This piece hangs a 31 g gearmotor under a worm drive in a toy robot hand and guides the worm's axle. Take the datum on the worm's axis. The motor's face lies 4.1 mm below it and takes two 4.8 mm snap pins, 8 mm to either side; the worm's 4.7 mm cross axle turns between them. The worm's 7.2 mm end collar runs 4.2 mm above the datum and pushes down with up to 13 N. A second cross axle, which doesn't turn, crosses at datum height, 8 mm toward the worm wheel, and ties the piece to two side plates. Those stand 8.1 mm apart and reach to 4.3 mm from the worm's axis. The wheel's own axis is 16 mm toward it and 16 mm up, and its teeth reach a radius of 12.8 mm. It runs dry indoors; 120,000 are needed a year.

The interfaces suggest a T. A bar with three round 4.9 mm holes takes the two motor pins and the turning axle, and an arm 7.4 mm wide goes between the side plates to grip the fixed axle in a cross hole. At 7.8 mm thick the piece fits the 8.3 mm between motor and worm.

The arm ends 11.7 mm from the worm's axis. With a square edge its corner would lie 12.84 mm from the wheel's centre, 0.04 mm off the teeth. A 2 mm bevel opens that to 0.8 mm. Both edges have it, so the block works either way up.

The collar bears on a ring of 12 mm² around the recessed hole, at about 1 MPa. ABS is enough, moulded with the parting in mid-thickness and two slides for the cross hole.

CAD program (CadQuery, mm):

```python
"""Motor block. Carries the motor on two pins and the worm's axle between them. Its arm is bevelled to clear the wheel's teeth, either way up."""

import cadquery as cq

U = 8.0  # grid pitch
BEAM_W = 7.4
BEAM_T = 7.8
HOLE_D, RECESS_D, RECESS_H = 4.9, 6.0, 0.7
GRIP = 0.02
AXLE_ARM = 1.8
AXLE_ROOT = 0.5
LAND_L, EASE, SLOT_CORNER = 2.0, 0.06, 0.25  # a cross hole grips the arms' flanks on a short land, and is so much wider elsewhere
SEAM = 0.1
LEAD_IN = 0.4
DRAFT = 0.7


def cross_way(more, x, length):
    """A stretch of the cross hole along X, its slots so much wider than the arms; it clears their tips and roots, and all its corners are broken."""
    tip, flank, root = HOLE_D / 2, (AXLE_ARM + more) / 2, AXLE_ROOT + SEAM
    quarter = [
        (tip, flank - SLOT_CORNER),
        (tip - SLOT_CORNER, flank),
        (flank + root, flank),
        (flank, flank + root),
        (flank, tip - SLOT_CORNER),
        (flank - SLOT_CORNER, tip),
    ]
    points = []
    for _ in range(4):
        points += quarter
        quarter = [(-b, a) for a, b in quarter]
    return cq.Workplane("YZ", origin=(x, U, 0)).polyline(points).close().extrude(length)


def pin_hole():
    """What a pin hole takes out: the bore, and a recess for the collar at each end."""
    land, out = BEAM_T / 2 - RECESS_H, BEAM_T / 2 + SEAM / 2
    side = [(HOLE_D / 2, land - LEAD_IN / 2), (HOLE_D / 2 + LEAD_IN / 2, land), (RECESS_D / 2 - SEAM / 2, land), (RECESS_D / 2, out)]
    points = [(0, -out), *[(r, -z) for r, z in reversed(side)], *side, (0, out)]
    return cq.Workplane("XZ").polyline(points).close().revolve(360, (0, 0, 0), (0, 1, 0))


def axle_hole():
    """A cross hole along X, through the arm."""
    ease_l = (BEAM_T + SEAM - LAND_L) / 2
    return (
        cross_way(-GRIP, -LAND_L / 2, LAND_L)
        .union(cross_way(EASE, LAND_L / 2, ease_l))
        .union(cross_way(EASE, -LAND_L / 2 - ease_l, ease_l))
    )


end, half, bevel = U + BEAM_W / 2, BEAM_T / 2, 2

# the beam and its arm, with draft from the parting in the middle
arm_start = U / 4
bar = cq.Workplane("XY").slot2D(2 * U + BEAM_W, BEAM_W).extrude(half, taper=DRAFT)
arm = (
    cq.Workplane("XY")
    .center(0, (arm_start + U) / 2)
    .slot2D(U - arm_start + BEAM_W, BEAM_W, 90)
    .extrude(half, taper=DRAFT)
)
part = bar.union(arm).mirror("XY", union=True)

for x in (-U, 0, U):
    part = part.cut(pin_hole().translate((x, 0, 0)))
part = part.cut(axle_hole())

corner = (
    cq.Workplane("YZ", origin=(-U, 0, 0))
    .polyline([(end, half - bevel), (end, half), (end - bevel, half)])
    .close()
    .extrude(2 * U)
)
result = part.cut(corner).cut(corner.mirror("XY"))
```
